Each side of a robot has a lit strip, and this part holds its LED board upright behind the diffuser. Datum: the floor plate's top at the strip's middle; "out" is measured from the robot's centre plane.

- LED board: 344 × 28 × 1.6 mm, bonded flat, its middle 40.5 up, its back at 210 out.
- Diffuser's inner face: 225.5 out; its lower edge is 21.5 up.
- Outer cover, which carries the diffuser: inner face 228.5 out, lower edge 8 up. Its own feet, 22 wide, stand on the floor plate at 195 ahead and at 37 and 127 behind.
- M4 threads in the floor plate: 220 out, at the middle and 172 before and behind.
- A wheel box, its outer face at 208 out, stands inboard from 14 to 174 ahead, 51 high.
- The wheel's hub turns below and rises to 11 above the plate, from 45 to 143 ahead.
- Dry interior, no load but the board.
- 400 a year, for both sides.

The wheel box leaves only 2 mm behind the board, so the carrier is a single sheet of 1.5 mm aluminium, and its feet fold outward, toward the diffuser.

The upright panel is 366 × 36 mm and backs the whole board for the tape. Its lower edge stays 20.5 mm above the floor plate, so the rising hub passes under it with almost 10 mm to spare. Only three legs, each 22 mm wide, go down to the plate. They stand at the middle and 172 mm to either side, clear of the hub.

Each foot has a 4.5 mm hole for an M4 screw, driven from above before the outer cover goes on. The part is the same about its middle, so one piece fits right and left. It is laser-cut and folded, and stays uncoated.

The model, in FreeCAD:

```python
"""Light carrier. Stands on z = 0 with its back at x = 0; the feet point to -x, which is outward."""

import math
import FreeCAD as App
import Part
from FreeCAD import Vector

CLEAR = {3: 3.4, 4: 4.5, 5: 5.5, 6: 6.6, 8: 9}  # clearance holes, ISO 273 medium
SKIN_T = 1
SHEET_T = 1.5
WAIST_INSET = 4.5
LIGHT_Z = 171.5
CASTOR_H = 128
BASE_Z, BASE_T = CASTOR_H, 3
BASE_TOP = BASE_Z + BASE_T
BRACKET_HOLE = 15
TAB_W, TAB_REACH, TAB_RISE = 22, 21, 8
TAB_HOLE = BRACKET_HOLE + SKIN_T - WAIST_INSET  # from the carrier's back
LIGHT_FEET = (-172, 0, 172)


def room(x, y, z):
    return Part.makeBox(x[1] - x[0], y[1] - y[0], z[1] - z[0], Vector(x[0], y[0], z[0]))


def folded(t, rise, reach, y):
    """Section of a folded strip of thickness t, with an inside radius of t."""
    bend = 2 * t  # outside radius

    def on_bend(radius):
        d = radius * math.sqrt(0.5)
        return Vector(-bend + d, y, bend - d)

    outer = Part.Arc(Vector(0, y, bend), on_bend(bend), Vector(-bend, y, 0))
    inner = Part.Arc(Vector(-bend, y, t), on_bend(t), Vector(-t, y, bend))
    edges = [
        Part.LineSegment(Vector(0, y, rise), Vector(0, y, bend)).toShape(),
        outer.toShape(),
        Part.LineSegment(Vector(-bend, y, 0), Vector(-reach, y, 0)).toShape(),
        Part.LineSegment(Vector(-reach, y, 0), Vector(-reach, y, t)).toShape(),
        Part.LineSegment(Vector(-reach, y, t), Vector(-bend, y, t)).toShape(),
        inner.toShape(),
        Part.LineSegment(Vector(-t, y, bend), Vector(-t, y, rise)).toShape(),
        Part.LineSegment(Vector(-t, y, rise), Vector(0, y, rise)).toShape(),
    ]
    return Part.Face(Part.Wire(edges))


def tab(hole, width=TAB_W, t=SHEET_T):
    """A foot folded toward -x from a sheet whose back is x = 0; it stands on z = 0."""
    foot = folded(t, TAB_RISE, TAB_REACH, -width / 2).extrude(Vector(0, width, 0))
    if hole:
        foot = foot.cut(Part.makeCylinder(hole / 2, 3 * t, Vector(-TAB_HOLE, 0, -t)))
    return foot


half, low, high = LIGHT_FEET[-1] + TAB_W / 2, LIGHT_Z - BASE_TOP - 20, LIGHT_Z - BASE_TOP + 16
carrier = room((-SHEET_T, 0), (-half, half), (low, high))
feet = []
for y in LIGHT_FEET:
    feet.append(room((-SHEET_T, 0), (y - TAB_W / 2, y + TAB_W / 2), (TAB_RISE, low)))
    feet.append(tab(CLEAR[4]).translated(Vector(0, y, 0)))

result = carrier.multiFuse(feet).removeSplitter()
Part.show(result)
```
